We need the left side member of a spraying quadcopter's frame. It joins two corner castings whose faces stand 336 mm apart. Each casting has a spigot 11.6 mm wide, 41.8 mm high and 37 mm long, to be bonded in. Each spigot has M5 threads above and below, 14 and 32 mm from the face and 1 mm inboard of the axis.

Datum: mid-length on the spigots' axis; y aft, z up. Fittings come on M4 screws at these y, z:

- outboard: (-49.6, -5.3), (-19.5, 5.3), (19.5, -5.3), (49.6, 5.3)
- inboard: (-27, 11), (13, 11), (-84, -13), (8, -13), (112, -13), (-127.3, 10.8), (-122.7, -10.8)
- underneath, 3.5 mm outboard: y = -65, 0, 124

The rotors bend it upright with 101 N m. Keep within 24 x 55 mm. It meets fertiliser mist and rinsing. 3,000 a year.

Fourteen M4 screws in a closed section decide the wall. At 4 mm it holds 5.7 turns of thread, so every fitting screws straight into the beam without inserts; 2 mm would hold fewer than three.

The spigots need 0.1 to 0.2 mm of glue on each side, which makes the bore 12 x 42 mm and the outside 20 x 50 mm. I take drawn 6061-T6 box, sawn to 336 mm, drilled, tapped and powder-coated.

The eight holes for the M5 screws are 5.5 mm, so the spigot's threads find their place before the glue sets. At these holes the section modulus is still about 4,400 mm³, and 101 N m gives 23 MPa. Strength is ample.

The part in OpenSCAD (millimetres):

```openscad
// Left beam.

$fn = 96;

M5_CLEAR = 5.5;
FRAME_PITCH = 12; // the side beams rise toward the nose
// outer face, height
BEAM_X = 152;
BEAM_H = 50;
// drawn to 0.1 inside; the wall takes M4 threads
BEAM_W = 20;
BEAM_WALL = 4;
BEAM_R = 1;
BLOCK_END = 49;
SPIGOT_SCREWS = [63, 81];
FRAME_SCREW_X = 9;
PIVOT_Y = 217;
HINGE_CANT = 19.5; // against the beams, so that folded arms pass each other
CLIP_REACH = 172;
CLIP_SCREW = 16;
PAD_Y = -7;
PAD_SCREW = [20, -14];
GUIDE_Z = -13;
GUIDE_SCREWS = [-84, 8, 112];
RAIL_ALONG = 92;
RAIL_SCREW = 11;
P_CLIP_Y = [-65, 0, 124];
P_CLIP_X = 145.5;

SIDES = [1, -1]; // left, right
BEAM_IN = BEAM_X - BEAM_W;
BEAM_MID = BEAM_X - BEAM_W / 2;
CLIP_DROP = CLIP_REACH * tan(HINGE_CANT);
BEAM_L = 2 * (PIVOT_Y - BLOCK_END);

// A hole along the z axis, half its length to each side.
module through(diameter, length = 3 * BEAM_WALL) {
    cylinder(d = diameter, h = length, center = true);
}

module through_x(diameter) {
    rotate([0, 90, 0]) through(diameter);
}

module box_section() {
    difference() {
        offset(r = BEAM_R)
            square([BEAM_W - 2 * BEAM_R, BEAM_H - 2 * BEAM_R], center = true);
        square([BEAM_W - 2 * BEAM_WALL, BEAM_H - 2 * BEAM_WALL], center = true);
    }
}

module clip_holes() {
    for (turn = [0, 180], side = SIDES)
        rotate([turn, 0, 0])
            translate([BEAM_W / 2, -PIVOT_Y, 0])
                rotate([HINGE_CANT, 0, 0])
                    translate([0, CLIP_REACH + side * CLIP_SCREW, -CLIP_DROP])
                        through_x(4);
}

module pad_holes() {
    for (side = SIDES)
        translate([-BEAM_W / 2, PAD_Y + side * PAD_SCREW[0], BEAM_H / 2 + PAD_SCREW[1]])
            through_x(4);
}

module guide_holes() {
    for (along = GUIDE_SCREWS)
        translate([-BEAM_W / 2, along, GUIDE_Z])
            through_x(4);
}

module rail_holes() {
    translate([-BEAM_W / 2, RAIL_ALONG - PIVOT_Y, 0])
        rotate([FRAME_PITCH, 0, 0])
            for (side = SIDES)
                translate([0, 0, side * RAIL_SCREW])
                    through_x(4);
}

module p_clip_holes() {
    for (y = P_CLIP_Y)
        translate([P_CLIP_X - BEAM_MID, y, -BEAM_H / 2])
            through(4);
}

module beam_clear() {
    for (side = SIDES, end = [-1, 1], along = SPIGOT_SCREWS)
        translate([BEAM_IN + FRAME_SCREW_X - BEAM_MID, end * (PIVOT_Y - along), side * BEAM_H / 2])
            through(M5_CLEAR);
}

difference() {
    rotate([90, 0, 0])
        linear_extrude(height = BEAM_L, center = true)
            box_section();
    beam_clear();
    clip_holes();
    pad_holes();
    guide_holes();
    rail_holes();
    p_clip_holes();
}
```
